The last gear of a small rover's wheel drive also carries the wheel, which overhangs. Heights count from the drive's bottom: an acetal pinion of 8 teeth, module 0.35, 3.78 mm across and 5.85 mm away, drives it between 20.8 and 24.9 mm at 403 rpm, and the wheel must make about 130; a plain bearing of 5.1 mm bore lies at 25 to 26.5 mm; and the wheel's hub takes the standard 21-tooth spline, 4.8 mm across, from 27 to 30 mm. A 2 mm tapping screw holds the wheel, its tip at 26 mm, and a knurled 1.2 mm steel spindle, whose upper end comes to 25 mm, steadies the gear from below, where another gear ends at 21.1 mm. A blocked wheel brings 0.15 N m, and 40,000 pieces are needed a year.

Strength at stall decides the material. A wheel of 25 teeth gives the speed, and 146 N mm on its 4.375 mm pitch radius puts 33 N on the teeth. Over a 3.6 mm face that is about 83 MPa at the root. Nylon with 30% glass bears about 110 when damp; plain nylon would not.

Gear, journal and spline are one injection moulding, so no joint has to carry the torque. The journal is 5 mm across. A ring 0.1 mm high round it takes the end thrust, so the teeth never rub on the roof.

Two blind holes meet almost end to end. From below, a 1.19 mm seat takes the spindle 3.8 mm deep. From above, a 1.7 mm pilot gives the wheel screw 4 mm of thread and ends 0.5 mm under its tip. Half a millimetre of plastic stays between them, so the spindle has a floor to stop on. A chamfered spline tip leads the wheel on.

The model, in build123d:

```python
"""Output gear. The spindle is pressed into its underside, down to the floor of the seat."""

import math
from build123d import *

TIP_Z = 30
BORE_LEAD = 0.1
LEAD_IN = 0.3
SPINDLE_D = 1.2
PIN_L = 13
PIN_PRESS = 0.01
SPINDLE_Z = 12
SPLINE_D, SPLINE_ROOT_D, SPLINE_TEETH, SPLINE_L = 4.8, 4.3, 21, 3  # micro servo spline, 21 teeth
SPLINE_LAND = 0.2
JOURNAL_D = 5
THRUST_D = 6.4
THRUST_H = 0.1
WHEEL_SCREW_L = 6
WHEEL_SCREW_PILOT = 1.7
TIP_ROOM = 0.5  # under the wheel screw's tip
STAGES = [(0.2, (10, 0.3, 2.54), (45, -0.8, 9.32)),
          (0.25, (11, 0.35, 3.46), (36, -0.59, 9.32)),
          (0.3, (8, 0.4, 3.22), (31, -0.54, 9.78)),
          (0.35, (8, 0.5, 3.78), (25, -0.41, 9.4))]
MIDDLE_X, FIRST_CENTRES = 5.85, 5.5  # from the output to the middle pin, and on to the motor
FIRST_ALLOWANCE = 0.04  # more room under the tips of the first mesh, whose pinion is fast on the motor and cannot give way
PRESSURE_ANGLE = 20
ROOT_CLEAR = 0.18
WHEEL_ROOT = 0.7
OUTPUT_WHEEL_Z = (21.2, 24.8)
DIMPLES = [(2.9, 1.6, 0.3), (3.1, 1.6, 0.4), (2.7, 2, 0.5), (2.2, 2, 0.5)]  # each wheel's gate scar lies sunk in its underside: from the axis, across, deep
SPOKE_T = 4
PILOT_FLOOR_Z = TIP_Z + SPOKE_T / 2 - WHEEL_SCREW_L - TIP_ROOM  # of the wheel screw's hole
UP = (Align.CENTER, Align.CENTER, Align.MIN)
DOWN = (Align.CENTER, Align.CENTER, Align.MAX)


def polar(radius, angle):
    return radius * math.cos(angle), radius * math.sin(angle)


def level(z):
    return Plane.XY.offset(z)


def lead_in(x, z, d, way, size=BORE_LEAD):
    """The chamfer at the mouth of a bore that starts at (x, 0, z) and runs up (1) or down (-1)."""
    return Solid.make_cone(d / 2 + size, d / 2, size, Plane((x, 0, z), z_dir=(0, 0, way)))


def involute_teeth(stage, gear, mate, root_round):
    """A spur gear's outline, with a tooth on +x; its roots clear the mate's tips."""
    module, (teeth, shift, tip_d) = STAGES[stage][0], gear
    alpha = math.radians(PRESSURE_ANGLE)
    base, tip = module * teeth / 2 * math.cos(alpha), tip_d / 2
    root = (MIDDLE_X if stage else FIRST_CENTRES - FIRST_ALLOWANCE) - mate[2] / 2 - ROOT_CLEAR * module
    thickness = math.pi / 2 + 2 * shift * math.tan(alpha)

    def half_angle(radius):
        roll = math.acos(min(base / radius, 1))
        return thickness / teeth + math.tan(alpha) - alpha - math.tan(roll) + roll

    foot = root + root_round * module
    start = max(base, foot)
    radii = [start + (tip - start) * (k / 4) ** 2 for k in range(5)]
    edges, step = [], math.tau / teeth
    for k in range(teeth):
        middle = k * step
        rising, falling = ([polar(r, middle + way * half_angle(r)) for r in radii] for way in (-1, 1))
        edges += [Edge.make_spline([Vector(p) for p in flank]) for flank in (rising, falling)]
        edges.append(Edge.make_three_point_arc(rising[-1], polar(tip, middle), falling[-1]))
        edges.append(Edge.make_three_point_arc(polar(foot, middle + half_angle(foot)), polar(root, middle + step / 2), polar(foot, middle + step - half_angle(foot))))
        if foot < base:
            edges += [Edge.make_line(polar(foot, middle + way * half_angle(foot)), flank[0]) for way, flank in ((-1, rising), (1, falling))]
    return Face(Wire(edges))


def wheel_teeth(stage):
    _, pinion, wheel = STAGES[stage]
    return involute_teeth(stage, wheel, pinion, WHEEL_ROOT)


def gate_dimple(stage, z):
    """The hollow round the gate in that stage's wheel, whose underside lies at z."""
    x, d, depth = DIMPLES[stage]
    return Solid.make_cone(d / 2, d / 2 - depth / 3, depth, Plane((x, 0, z)))


def spline_outline(under=0):
    """The output's serrations, smaller by `under` on the diameter."""
    step, corners = math.tau / SPLINE_TEETH, []
    land = SPLINE_LAND / SPLINE_D
    for k in range(SPLINE_TEETH):
        for diameter, middle in ((SPLINE_D, k * step), (SPLINE_ROOT_D, (k + 0.5) * step)):
            corners += [polar((diameter - under) / 2, middle + way * land) for way in (-1, 1)]
    return Face(Wire.make_polygon(corners))


low, top = OUTPUT_WHEEL_Z
with BuildPart() as gear:
    with BuildSketch(level(TIP_Z - SPLINE_L)):
        add(spline_outline())
    extrude(amount=SPLINE_L, dir=(0, 0, 1))
    with Locations((0, 0, TIP_Z)):
        Cone(SPLINE_D / 2 - LEAD_IN + SPLINE_L, SPLINE_D / 2 - LEAD_IN, SPLINE_L, align=DOWN, mode=Mode.INTERSECT)  # leads the wheel on
    with BuildSketch(level(low)):
        add(wheel_teeth(3))
    extrude(amount=top - low, dir=(0, 0, 1))
    with Locations((0, 0, top)):
        Cylinder(THRUST_D / 2, THRUST_H, align=UP)
        Cylinder(JOURNAL_D / 2, TIP_Z - SPLINE_L - top, align=UP)
    with Locations((0, 0, low)):
        Cylinder((SPINDLE_D - PIN_PRESS) / 2, SPINDLE_Z + PIN_L - low, align=UP, mode=Mode.SUBTRACT)
    with Locations((0, 0, TIP_Z)):
        Cylinder(WHEEL_SCREW_PILOT / 2, TIP_Z - PILOT_FLOOR_Z, align=DOWN, mode=Mode.SUBTRACT)
    add([lead_in(0, low, SPINDLE_D - PIN_PRESS, 1), lead_in(0, TIP_Z, WHEEL_SCREW_PILOT, -1, LEAD_IN), gate_dimple(3, low)], mode=Mode.SUBTRACT)

result = gear.part
```
